- Frame on a toy robot's back that carries the power switch's box and steadies the antenna.
- Datum: middle of the frame; x across, y up, z away from the back. The back's surface is at z -3, the switch box at z 3.
- To the back: two 4 mm split pins along z at x ±18, y 3.
- To the switch box: two along z at x ±12, y -15.
- To the antenna's foot: one along y at x -18, entering from the plane y 18.
- All pins have 4.8 mm collars, 0.6 into each piece, and 4.6 mm barbs that open 5.15 from the joint plane.
- Load: a finger on the switch, and 19 N when a pin is pulled.
- Children reuse it in other builds, so any further holes on the 6 mm grid help.
- 60,000 a year.

The pins lie round a rectangle, so a frame of four bars joins them and leaves the middle open. It measures 41.9 x 35.9 mm and is 5.9 mm thick, which fills the 6 mm between back and switch box with 0.05 mm to spare on each side.

Only five pins are needed, but a kit piece should fit elsewhere too. The bars have 14 through holes, stepped to 5 mm at both ends so that a pin works from either face. Each corner also has a hole along y; the antenna uses one. A pin's barb could not open inside the solid bar, so a small window crosses the bar where each of these holes ends.

It is ABS. The mould's halves form the through holes and windows, and two straight slides form the corner holes. Round corings from both faces leave a 1.2 mm web where the side bars would otherwise be solid.

The part in build123d (millimetres):

```python
"""Back frame."""

import math
from functools import cache
from build123d import *

GRID = 6
EASE = 0.05  # each face lies this far inside its grid plane
BEAM = GRID - 2 * EASE
HALF = BEAM / 2
HOLE, STEP, STEP_DEEP, STEP_SLOPE = 4, 5, 0.8, 0.2  # pin hole with a step at each end
SEAT = EASE + STEP_DEEP  # from the grid plane to a step's floor
COLLAR = 4.8
DRAFT, ROUND_DRAFT, UNDRAFTED = 0.5, 1, 3  # pad's defaults, in degrees, for walls deeper than 3; this frame sets 0 throughout, so its walls are straight
CUT = Mode.SUBTRACT
PLANES = {"x": (Plane.YZ, 1), "y": (Plane.XZ, -1), "z": (Plane.XY, 1)}


def about(half, centre=0):
    return centre - half, centre + half


def rect(u, v, r=0):
    with BuildSketch() as sketch:
        with Locations((sum(u) / 2, sum(v) / 2)):
            Rectangle(abs(u[1] - u[0]), abs(v[1] - v[0]))
        if r:
            fillet(sketch.vertices(), r)
    return sketch.sketch


def discs(d, *centres):
    with BuildSketch() as sketch:
        with Locations(*(centres or [(0, 0)])):
            Circle(d / 2)
    return sketch.sketch


def outline(points, r=0):
    clockwise = sum(a[0] * b[1] - a[1] * b[0] for a, b in zip(points, points[1:] + points[:1])) < 0
    with BuildSketch() as sketch:
        Polygon(*(points[::-1] if clockwise else points), align=None)
        if r:
            fillet(sketch.vertices(), r)
    return sketch.sketch


def pad(sketch, axis, start, end, mode=Mode.ADD, draft=None):
    """Extrudes a sketch along x, y or z, with draft from start to end."""
    plane, sense = PLANES[axis]
    depth = abs(end - start)
    if draft is None:
        round_walled = sum(edge.length * (1 if edge.geom_type == GeomType.CIRCLE else -1) for edge in sketch.edges()) > 0
        draft = (ROUND_DRAFT if round_walled else DRAFT) * (depth > UNDRAFTED)
    way = math.copysign(1, (end - start) * sense)
    solids = extrude(sketch, depth, dir=(0, 0, way), mode=Mode.PRIVATE).solids()
    if draft:
        solids = [s.draft([f for f in s.faces() if abs(f.normal_at().Z) < 0.5], Plane((0, 0, 0), z_dir=(0, 0, way)), draft) for s in solids]
    add([plane.offset(start * sense).location * s for s in solids], mode=mode)


def pocket(sketch, axis, mouth, floor, draft=None):
    pad(sketch, axis, mouth, floor, CUT, draft)


def bore(d, axis, start, end, *centres):
    pad(discs(d, *centres), axis, start, end, CUT, 0)


def turned(points, mode=Mode.ADD):
    """Revolves (radius, z) points about z."""
    revolve(Plane.XZ * outline(points), Axis.Z, mode=mode)


def facing(origin, z, x=None):
    return Plane(origin, x_dir=x, z_dir=z).location


def repeat(feature, places, mode=Mode.ADD):
    with Locations(*places):
        add(feature, mode=mode)


@cache
def pin_hole(long=GRID, far_step=True, taper=0):
    """The kit's pin hole, from a grid plane at z = 0."""
    near = [(0, 0), (STEP / 2, 0), (STEP / 2, SEAT - STEP_SLOPE), (HOLE / 2 + taper, SEAT)]
    far = [(r, long - z) for r, z in near[::-1]] if far_step else [(HOLE / 2, long), (0, long)]
    with BuildPart() as hole:
        turned(near + far)
    return hole.part


def through_holes(centres, z=-GRID / 2, long=GRID):
    repeat(pin_hole(long), [(x, y, z) for x, y in centres], CUT)


def row(count):
    return [(k - (count - 1) / 2) * GRID for k in range(count)]


FRAME_X, FRAME_Y = 3 * GRID, 2.5 * GRID  # middle lines of the back frame's bars

with BuildPart() as frame:
    pad(rect(about(FRAME_X + HALF), about(FRAME_Y + HALF), 0.8), "z", -HALF, HALF, draft=0)
    pocket(rect(about(FRAME_X - HALF), about(FRAME_Y - HALF), 3), "z", -HALF, HALF, 0)
    through_holes([(x, y) for x in row(5) for y in about(FRAME_Y)] + [(x, y) for x in about(FRAME_X) for y in row(2)])
    for x in about(FRAME_X):
        for side in (-1, 1):  # an end hole in each corner, with a window for the pin's barb
            repeat(pin_hole(GRID, False), [facing((x, side * (FRAME_Y + GRID / 2), 0), (0, -side, 0))], CUT)
            pocket(rect(about(COLLAR / 2, x), (side * (FRAME_Y - GRID / 2 + SEAT), side * (FRAME_Y - GRID / 2 - 0.2))), "z", -HALF, HALF, 0)
    for face in (-1, 1):
        bore(3.4, "z", face * HALF, face * 0.6, *[(x, y) for x in about(FRAME_X) for y in about(8.6)])

result = frame.part
```
